This is the body of a 24-pocket tool storage wheel. It hangs under a machine hub and carries the plates that hold the tools. Heights are from the upper rim face, radii from the wheel's axis.

- Hub, from above: 40 mm spigot; 84 mm flange seating at height 0; four M8 screws on a 70 mm circle.
- 24 pockets at 15°. Each has two M6 screws, 23 mm either side of its centre line and 259 mm out along it.
- On the upper rim face lie 2 mm plates whose concave roots, radius 250 mm, must be located radially. Thinner plates lie on top of them and reach in to radius 244 mm.
- Lower plates seat 13.9 mm below, from radius 250 mm outward.
- The upper plates start to bend at radius 276 mm; the disc must end before that.
- 9.8 mm set-up pin at radius 200 mm, in line with a pocket. Seen from below, the first hub screw and the first of three M12 lifting eyes (400 mm circle) lie 48.75° anticlockwise from it.
- Load: 1,440 N of tools. Mass: 11.5 kg at most.
- 150 a year.

The mass limit settles the material: this disc weighs 10.3 kg in aluminium 6061-T6 and would weigh 30 kg in steel.

It is a laser-cut blank, turned on both sides. The rim is 13.9 mm thick, as the plates demand, and ends at 550 mm diameter, 1 mm short of the bends. Between the hub seat and 480 mm diameter the disc is 16.9 mm thick, for stiffness.

A shoulder at radius 250 mm locates the plate roots. It is 1 mm high, half the plate's thickness, so the thinner plates pass over it. An undercut at its foot lets the roots butt squarely. The 85 mm hub seat is level with the rim; bore, seat, shoulder and rim face are turned in one chucking, so the pockets run true.

The M8 threads run through 15.4 mm, nearly two diameters, which suits aluminium. The pocket holes are 6.1 mm, close on the M6 screws, because they set the pitch. Pin and lifting holes are 10 and 14 mm.

The part in FreeCAD (millimetres):

```python
"""Carrier disc, drawn upside down: z = 0 is the upper rim face, and +z points down.

The leaves are the 2 mm plates that lie on that face."""

import FreeCAD as App
import Part
from FreeCAD import Vector

POCKETS = 24
FIRST_POCKET = -90
POCKET_R = 315  # to the holder's axis
FLANGE_T = 15.9
DISC_D = 550  # ends between the plates
FACE_D, FACE_STEP = 480, 1.5
SHOULDER_H, UNDERCUT_W, UNDERCUT_DEPTH = 1, 1, 0.3  # the leaves' roots butt on it, which sets their radius and aim
RIM_HOLE = 6.1  # close on the screws, which set the pitch
BORE_D = 40  # turned to H8, on the hub's spigot
HUB_SEAT_D = 85  # level with the rim
HUB_CIRCLE, HUB_HOLES, HUB_THREAD = 70, 4, 8  # M8 through
LIFT_CIRCLE, LIFT_HOLES, LIFT_D = 400, 3, 14
HOLE_ANGLE = 18.75  # first hub hole and first lifting hole
HOME_ANGLE, HOME_D = -30, 10  # on the lifting holes' circle, in line with a pocket
EDGE_BREAK = 0.5  # on bore and rim
ROOT = -65
SCREW_X = -56
SCREW_Y = 23
SHOULDER_R = POCKET_R + ROOT
LEAF_T = 2
RIM_T = FLANGE_T - LEAF_T
SCREW_SPOTS = [(SCREW_X, -SCREW_Y), (SCREW_X, SCREW_Y)]


def hub_side_profile():
    """Radius and height along the hub side, from the hub seat's edge to the face that carries the leaves."""
    return [(HUB_SEAT_D / 2, 0), (HUB_SEAT_D / 2, -FACE_STEP), (FACE_D / 2, -FACE_STEP), (FACE_D / 2, -SHOULDER_H),
            (SHOULDER_R, -SHOULDER_H), (SHOULDER_R, UNDERCUT_DEPTH), (SHOULDER_R + UNDERCUT_W, UNDERCUT_DEPTH), (SHOULDER_R + UNDERCUT_W, 0)]


def drills(diameter, x, y, count, first_angle):
    """Cylinders through the disc, the one at x, y repeated around the axis from the first angle."""
    drill = Part.makeCylinder(diameter / 2, top + FACE_STEP + 2, Vector(x, y, -FACE_STEP - 1))
    return [drill.rotated(Vector(0, 0, 0), Vector(0, 0, 1), first_angle + i * 360 / count) for i in range(count)]


top = RIM_T + FACE_STEP
section = [(BORE_D / 2, EDGE_BREAK), (BORE_D / 2 + EDGE_BREAK, 0), *hub_side_profile(),
           (DISC_D / 2 - EDGE_BREAK, 0), (DISC_D / 2, EDGE_BREAK),
           (DISC_D / 2, RIM_T - EDGE_BREAK), (DISC_D / 2 - EDGE_BREAK, RIM_T), (FACE_D / 2, RIM_T),
           (FACE_D / 2, top), (BORE_D / 2 + EDGE_BREAK, top), (BORE_D / 2, top - EDGE_BREAK)]
points = [Vector(r, 0, z) for r, z in section]
disc = Part.Face(Part.makePolygon(points + points[:1])).revolve(Vector(0, 0, 0), Vector(0, 0, 1), 360)

holes = drills(HUB_THREAD, HUB_CIRCLE / 2, 0, HUB_HOLES, HOLE_ANGLE)
holes += drills(LIFT_D, LIFT_CIRCLE / 2, 0, LIFT_HOLES, HOLE_ANGLE)
holes += drills(HOME_D, LIFT_CIRCLE / 2, 0, 1, HOME_ANGLE)
for x, y in SCREW_SPOTS:
    holes += drills(RIM_HOLE, POCKET_R + x, y, POCKETS, FIRST_POCKET)

result = disc.cut(holes)
Part.show(result)
```
